A welding gun hangs from a robot's tool flange on a steel bracket. You have the plate that meets the flange.

The flange's axis is the datum. The flange is 145 mm across, with ten M10 threads on a 125 mm circle at 0, 30, 60, 120, 150, 180, 210, 240, 300 and 330°, and two 10 mm pins at 90 and 270° that stand out 12 mm. Screws come from the gun's side. On that side two upright steel webs, 12 mm thick, join your plate. They stand 66 to 78 mm each side of the centre line and run from 36 to 118 mm behind the axis. Two M8 screws further down, 108 mm behind the axis and 20 mm each side, must be reached through the plate with a driver.

The gun puts 430 N m on the joint at rest; allow twice that in a stop. 300 a year.

The plate is to become one piece with the webs, so it is weldable S355, laser-cut from 20 mm. Welding pulls it out of flat. After welding I mill 1 mm off the flange face, then drill the screw holes and ream the pin holes in the same state, which leaves 19 mm.

The section that carries most, just ahead of the webs, runs through two 11 mm screw holes: (170 − 22) × 19² / 6 = 8,900 mm³. At 860 N m that is 97 MPa, under a third of yield.

The outline is 170 mm wide, so the webs stand 7 mm inside its edges and there is room for a weld on both sides. It reaches 125 mm back, past the webs' ends, and 78 mm forward, just beyond the screw heads, with 60 mm corners. Two 18 mm holes let the driver through to the lower screws.

CAD program (CadQuery, mm):

```python
"""Bracket top."""

from math import cos, radians, sin, tan
import cadquery as cq

DRILL_POINT = 140
CLEAR = {3: 3.4, 4: 4.5, 5: 5.5, 6: 6.6, 8: 9, 10: 11, 12: 13.5, 16: 17.5, 20: 22}  # ISO 273
DOWEL = {4: 12, 10: 24, 12: 32}


def polar(r, angle):
    return r * cos(radians(angle)), r * sin(radians(angle))


def circle(d, angles, start=0):
    """Places on a bolt circle: a number of them evenly spaced, or at the listed angles."""
    angles = [360 * k / angles for k in range(angles)] if isinstance(angles, int) else angles
    return tuple(polar(d / 2, start + a) for a in angles)


TOOL_THREADS, TOOL_PINS = circle(125, (0, 30, 60, 120, 150, 180, 210, 240, 300, 330)), circle(125, 2, 90)
THICK_PLATE = 20
BRACKET_HALF = 85
BRACKET_BACK = -125
SKIM = 1  # milled off the flange face after welding
BRACKET_T = THICK_PLATE - SKIM
TAIL_SCREWS = ((-108, -20), (-108, 20))


def reamed(d):
    """A hole for half of a dowel, with its drill point; z is 0 at its mouth."""
    r, depth = d / 2, DOWEL[d] / 2 + 1
    return (
        cq.Workplane("XZ")
        .polyline([(0, -depth - r / tan(radians(DRILL_POINT / 2))), (r, -depth), (r, 0), (0, 0)])
        .close()
        .revolve(360, (0, 0), (0, 1))
    )


part = (
    cq.Workplane("XY", origin=(BRACKET_BACK, 0, 0))
    .box(78 - BRACKET_BACK, 2 * BRACKET_HALF, BRACKET_T, centered=(False, True, False))
    .edges("|Z and >X").fillet(60)
    .edges("|Z and <X").fillet(12)
)

part = part.faces(">Z").workplane(origin=(0, 0, 0)).pushPoints(TOOL_THREADS).hole(CLEAR[10])

for x, y in TOOL_PINS:
    part = part.cut(reamed(10).translate((x, y, BRACKET_T)))

# a driver reaches the two lower M8 screws through these
part = part.faces(">Z").workplane(origin=(0, 0, 0)).pushPoints(TAIL_SCREWS).hole(18)

result = part
```
